A wood-fired smoker needs an upright flue to draw smoke out of its cooking chamber.

- It stands on a horizontal elbow of 127 x 3 mm steel tube, whose axis is 1,060 mm above the ground and whose end is cut at 45 degrees. The joint is welded and smoke-tight.
- A flat cap, 133 mm across, closes the top and swings aside level on a lug welded to the flue's side, so the top must be square and flat.
- With smoke at 115 °C and air at 20 °C (density difference 0.295 kg/m³), the upright part alone gives at least 2 Pa of draught.
- The top is no more than 2,150 mm above the ground.
- The cook may pull sideways on the cap with 150 N.
- Outdoors, in rain.
- Yearly need: 200.

Draught sets the height: 2 Pa needs 2 / (0.295 x 9.81) = 0.69 m. I make the tube 835 mm along its axis, which gives 2.4 Pa and puts the top at 1,895 mm, well under the ceiling.

The section continues the elbow's, 127 x 3 mm mild steel tube, so the bore of 115 cm² runs through without a step and the two mitred ends match for welding. A 150 N pull at the top gives 125 Nm at the foot; over a section modulus of 35,400 mm³ that is under 4 MPa, so strength asks for nothing more.

Two saw cuts make it: 45 degrees at the foot and square at the top, where the cap lies. The outside is painted with heat-resistant black.

CAD program (FreeCAD, mm):

```python
"""Stack, drawn lying down: x runs up the flue's axis from x = 0 at the elbow's axis, 1060 mm above the ground."""

from math import radians, tan
import FreeCAD as App
import Part
from FreeCAD import Vector

SHEET = 3
STACK_D = 127
STACK_TOP = 1895
FLUE_Z = 1060

length = STACK_TOP - FLUE_Z
start = 45
end = 0

# Side view of the bar between its two end cuts
start_run = STACK_D * tan(radians(start))
end_run = STACK_D * tan(radians(end))
outline = Part.makePolygon(
    [
        Vector(-start_run, -STACK_D, -STACK_D),
        Vector(length - end_run, -STACK_D, -STACK_D),
        Vector(length + end_run, STACK_D, -STACK_D),
        Vector(start_run, STACK_D, -STACK_D),
        Vector(-start_run, -STACK_D, -STACK_D),
    ]
)
profile = Part.Face(outline).extrude(Vector(0, 0, 2 * STACK_D))

base = Vector(-STACK_D, 0, 0)
axis = Vector(1, 0, 0)
outer = Part.makeCylinder(STACK_D / 2, length + 2 * STACK_D, base, axis)
inner = Part.makeCylinder(STACK_D / 2 - SHEET, length + 2 * STACK_D, base, axis)
bar = outer.cut(inner).common(profile)

result = bar
Part.show(result)
```
